A toothed pulley drives one of a robot's crosswise belts, and the belt must not creep off toward the reducer. Design the guide for that side.

- Pulley: 37 mm over the teeth, 28 mm long. The belt's back stands 1.7 mm above the teeth.
- Shaft: 16 mm, with a shoulder 20 mm in diameter that the pulley is drawn against by a screw in the shaft's end.
- Key: 5 mm wide, top 10 mm from the centre. It starts 3 mm from the shoulder, and the guide goes on over it.
- The pulley sits in a channel with 76 mm of clear height.
- Load: only the belt's light sideways push.
- Two in each robot, 600 a year.

A thin disc between the shaft's shoulder and the pulley is enough, because the end screw that draws the pulley home clamps the disc as well. It needs no fastening of its own.

The disc is 42 mm in diameter, so its rim stands 2.5 mm above the teeth and 0.8 mm above the belt's back. It is 1.5 mm thick and so lies wholly in the 3 mm between the shoulder and the start of the key; the pulley keeps the key's full length.

The bore is 16.2 mm. A slot 5.4 mm wide, reaching 10.5 mm from the centre, lets the disc slide over the key on its way to the shoulder. The key doesn't drive it. Laser-cut DC01 sheet gives this outline in one step, and zinc plating keeps rust off the belt.

CAD program (build123d, mm):

```python
"""Inner flange. With the outer one it guides a crosswise belt; the shaft's end screw clamps both to the pulley."""

from build123d import *

SHAFT_D = 16
KEY_W = 5
KEYWAY_TOP = 10.3
PULLEY_RIM, INNER_FLANGE_T = 42, 1.5

with BuildPart() as flange:
    with BuildSketch():
        Circle(PULLEY_RIM / 2)
        Circle(SHAFT_D / 2 + 0.1, mode=Mode.SUBTRACT)
        Rectangle(KEYWAY_TOP + 0.2, KEY_W + 0.4, align=(Align.MIN, Align.CENTER), mode=Mode.SUBTRACT)
    extrude(amount=INNER_FLANGE_T)

result = flange.part
```
